- The straight part of a robot's forearm, with wires inside.
- Datum: the wrist end's shoulder. The elbow's shoulder faces it, 273.25 mm away. Both are 75 mm across, and the tube should run flush with them.
- Each neighbour has an aluminium sleeve, 70.8 mm outside and 20 mm long, that enters the tube and is bonded.
- M4 set screws in the sleeves lock them: one 5.5 mm from the wrist's shoulder, one 10 mm from the elbow's, on opposite sides.
- A cable clamp grips the outside.
- Load: about 47 Nm bending at the elbow and 20 Nm at the wrist while holding; 246 Nm in an emergency stop; 20 Nm torsion while holding.
- The tube should add less than 0.3 mm of sag at a load 0.47 m beyond its middle.
- Oily air, wiped daily. 3,000 a year.

Stiffness decides here, and the outside is fixed at 75 mm, so only the wall is free. Drawn 6061 tube with a 2.5 mm wall has I = 375,000 mm⁴. A mean of 34 Nm over 273 mm turns its end by 0.00036 rad, which is 0.17 mm at the load.

The tube is cut and faced to 273.25 mm. Each end is bored to 71 mm for 21 mm, which keeps the sleeve within 0.1 mm of centre, leaves 0.1 mm of glue round it on average and keeps the sleeve's end off the step. The wall there is 2 mm: 246 Nm / 8,200 mm³ = 30 MPa.

A 4.1 mm hole at each end lets the set screw through. It fixes the angle while the glue sets. If the bond fails, the screw still bears the holding load: 47 Nm / 37.5 mm = 1.25 kN, or 157 MPa on 4 x 2 mm of wall. It doesn't bear an emergency stop: 246 Nm would bring 6.6 kN and 820 MPa, which tears the hole. So a forearm with play at either end must be taken out of use at once. Anodising protects the surface from cleaning.

The model, in build123d:

```python
"""Forearm tube."""

from math import cos, hypot, radians, sin
from build123d import *

FOREARM = 392.25
RATIO = 101
EFFICIENCY = 0.8
LEAD_IN = 0.4
SEAM_STEP = 0.5
SLIDE_RING_T = 0.6
SEAL_DROP = 2
CARRIER_T = 5
FRICTION_T = 0.8
STAR_Z = 3.5
STAR_T = 2
SHIM_T = 1.2
SOLENOID_SCREWS = [(4, 9), (4, -9)]
STAR_SPRING_Z = STAR_Z + STAR_T + FRICTION_T
SPACER = 12
BOARD_T = 1.6
POST = 15
COVER_T = 1
TIE_POST_Y = -7
BOARD_TOP = SPACER + BOARD_T
COVER_Z = BOARD_TOP + POST


def polar(radius, angles):
    return [(radius * cos(radians(a)), radius * sin(radians(a))) for a in angles]


def spaced(count, first=0):
    return [first + k * 360 / count for k in range(count)]


def swung(points, angle):
    c, s = cos(radians(angle)), sin(radians(angle))
    return [(x * c - y * s, x * s + y * c) for x, y in points]


class Module:
    """Sizes of a joint module. Its axis is z, with the output below and the lid above; the side port looks along +x."""

    def __init__(self, **sizes):
        self.__dict__.update(sizes)
        self.flange_top = self.flange_t - self.out
        self.lip_r = self.radius - SEAM_STEP
        self.land_r = self.lip_r + SLIDE_RING_T
        self.land_top = -self.radius - SEAM_STEP
        self.gear_foot = self.seat - self.gear_t
        self.hub_top = self.foot + 1
        self.shoulder = self.seat + self.step
        self.seal_z = self.seat - SEAL_DROP
        self.generator_top = self.seal_z - 2
        self.front_bearing = self.seal_z + self.seal_w + 1
        self.retainer_z = self.front_bearing + self.bearing_w
        self.bearing_hub = self.bearing_r + 2.5
        self.rear_bearing = self.stator_top + 1
        self.deck = self.rear_bearing + self.bearing_w + 2
        self.sleeve_top = self.deck - CARRIER_T
        self.pilot_r = self.stator_r - 1
        self.pilot_top = self.hub_top + 1.5
        self.nose_r = self.end_r - 1
        self.nose_seal_r = self.nose_r + 3
        self.nose_seal_top = self.pilot_top + self.seal_w
        self.shaft_foot = self.pilot_top + 1
        self.nose_top = self.nose_seal_top + 1
        self.tube_foot = self.hub_top - 5
        self.tube_seat = self.tube_r - 0.25
        self.shim_z = STAR_SPRING_Z + self.spring_stack
        self.circlip_z = self.shim_z + SHIM_T
        self.rated = min(round(self.amps * self.torque_constant * RATIO * EFFICIENCY), self.gear_mean)
        self.post_top = self.deck + COVER_Z + COVER_T + self.top_post
        self.bolts = polar(self.bolt_r, self.bolt_angles)
        self.gear_angles = spaced(self.gear_bolts, 180 / self.gear_bolts)
        self.gear_holes = polar(self.gear_bolt_r, self.gear_angles)
        self.hub_holes = polar(self.hub_bolt_r, self.gear_angles)
        self.carrier_holes = polar(self.carrier_bolt_r, self.carrier_angles)
        self.posts = polar(self.post_r, self.post_angles)
        self.tie_post = (self.board_r - 5, TIE_POST_Y)
        self.head_screws = [(self.disc_r + 11, 6.5), (self.disc_r + 11, -6.5)]
        self.head_holes = swung(self.head_screws, self.head_angle)
        self.pin_at = polar(self.pin_r, [self.pin_angle])[0]
        self.solenoid_holes = swung([(self.pin_r + u, v) for u, v in SOLENOID_SCREWS], self.pin_angle)

    def plus(self, ref):
        """The net on a supply plug's plus pin: the board's fuse lies between the two."""
        return "LINE" if ref == self.inlet else "+48V"

    def poles(self, ref):
        """A plug's pins for plus and minus, or for the bus's A and B."""
        return self.outlet_poles if ref == self.outlet else (1, 2)


SMALL = Module(
    name="Small", radius=37.5, barrel=38, wall=2.5, blend=8, out=47.15, port=47.5, foot=-40, rim=25, top=55, crown=7, panel=10,
    flange_t=2.65, spigot=28.5, bolt=3, bolt_r=32.5, bolt_length=10, washer_r=3, washer_t=0.5, keyhole=6.8, twist=16,
    bolt_angles=spaced(8, 22.5),
    post_r=29, post_angles=spaced(3, 60), top_post=6, rib_angles=[45, 135, 180, 270],
    gear_size=14, gear_r=35, gear_t=15, seat=-20, gear_bolt_r=32, gear_bolts=8, gear_screw=25, race_r=27.5, spline_r=17.5, o_rings=(57, 37.5),
    hub_r=25, hub_bolt_r=22, hub_screw=12, floor=3.5, step=2.5, seal_r=11.5, seal_w=3, window=(12, -10, 26, 10), port_floor=24,
    stator_r=26, stator_bore=16, stator_foot=-15, stator_top=3, rotor_foot=-8.5, rotor_top=2, sleeve_r=29,
    bearing="6803", shaft_r=8.5, bearing_r=13, bearing_w=5, ring_r=9.95, end_r=7.5, shaft_bore=5.25, tube_r=5, tube_bore=4,
    carrier_r=34.3, carrier_bolt_r=31, carrier_angles=[90, 225, 315], notch=(10, 20), board_r=33, board_notch=25,
    pin_r=22, pin_angle=263, star_arms=4, groove_r=7.15, clip_t=1, disc_r=16, head_angle=144, sensor_angle=205,
    springs=1, spring_t=0.8, spring_r=11.3, spring_stack=0.8, shim_r=11, mouth=LEAD_IN, key_depth=0.7,
    retainer_r=13.6, retainer_w=2.2, retainer_t=1.2, preload=30, bundle=2.5, tie_z=8,
    plugs=dict(J1=(26.5, 80), J2=(26.5, 104), J3=(26.5, 37), J4=(27, -30), J5=(27, -44.5), J6=(27, 235)),
    inlet="J1", outlet="J2", outlet_poles=(1, 2), fuse=3.15, gauge="AWG22", amps=1.4, gear_mean=11, peak=28, torque_constant=0.10,
    grams=dict(ring=205, output=170, generator=35, stator=140, rotor=35))
FORE_R = SMALL.radius
FORE_BORE = 35
FORE_SLEEVE = 20
FORE_END = 9.5
FORE_SCREW_Z = 5.5
FORE_SEAT = 35.5
CROSS_SCREW_Z = 10
ELBOW_END = 62
FORE_LENGTH = FOREARM - ELBOW_END - SMALL.port - FORE_END


def broken(corners):
    """A lathe profile of (r, z) points; a third number breaks that corner by so much."""
    points = []
    for k, (r, z, *edge) in enumerate(corners):
        if not edge:
            points.append((r, z))
            continue
        for other in (corners[k - 1], corners[(k + 1) % len(corners)]):
            share = edge[0] / hypot(other[0] - r, other[1] - z)
            points.append((r + (other[0] - r) * share, z + (other[1] - z) * share))
    return points


def spin(corners, mode=Mode.ADD, on=Plane.XY):
    """Revolves a lathe profile about the normal of a plane."""
    with BuildSketch(Plane(on.origin, on.x_dir, -on.y_dir)) as profile:
        Polygon(*broken(corners), align=None)
    revolve(profile.sketch.faces(), Axis(on.origin, on.z_dir), mode=mode)


def radial(radius, z, angle=0):
    """The plane that touches a cylinder about z, seen from outside."""
    (x, y), = polar(1, [angle])
    return Plane((radius * x, radius * y, z), (0, 0, 1), (x, y, 0))


def drill(face, points, d, depth):
    with Locations(face), Locations(*points):
        Cylinder(d / 2, depth, align=(Align.CENTER, Align.CENTER, Align.MAX), mode=Mode.SUBTRACT)


def bored_tube(radius, bore, seat, depth, length):
    return [(seat, 0, LEAD_IN), (radius, 0, 0.3), (radius, length, 0.3), (seat, length, LEAD_IN),
            (seat, length - depth), (bore, length - depth), (bore, depth), (seat, depth)]


def forearm_tube_profile():
    return bored_tube(FORE_R, FORE_BORE, FORE_SEAT, FORE_SLEEVE + 1, FORE_LENGTH)


def forearm_tube_holes():
    return [radial(FORE_R, FORE_SCREW_Z, 180), radial(FORE_R, FORE_LENGTH - CROSS_SCREW_Z)]


with BuildPart() as tube:
    spin(forearm_tube_profile())
    for face in forearm_tube_holes():
        drill(face, [(0, 0)], 4.1, 4)

result = tube.part
```
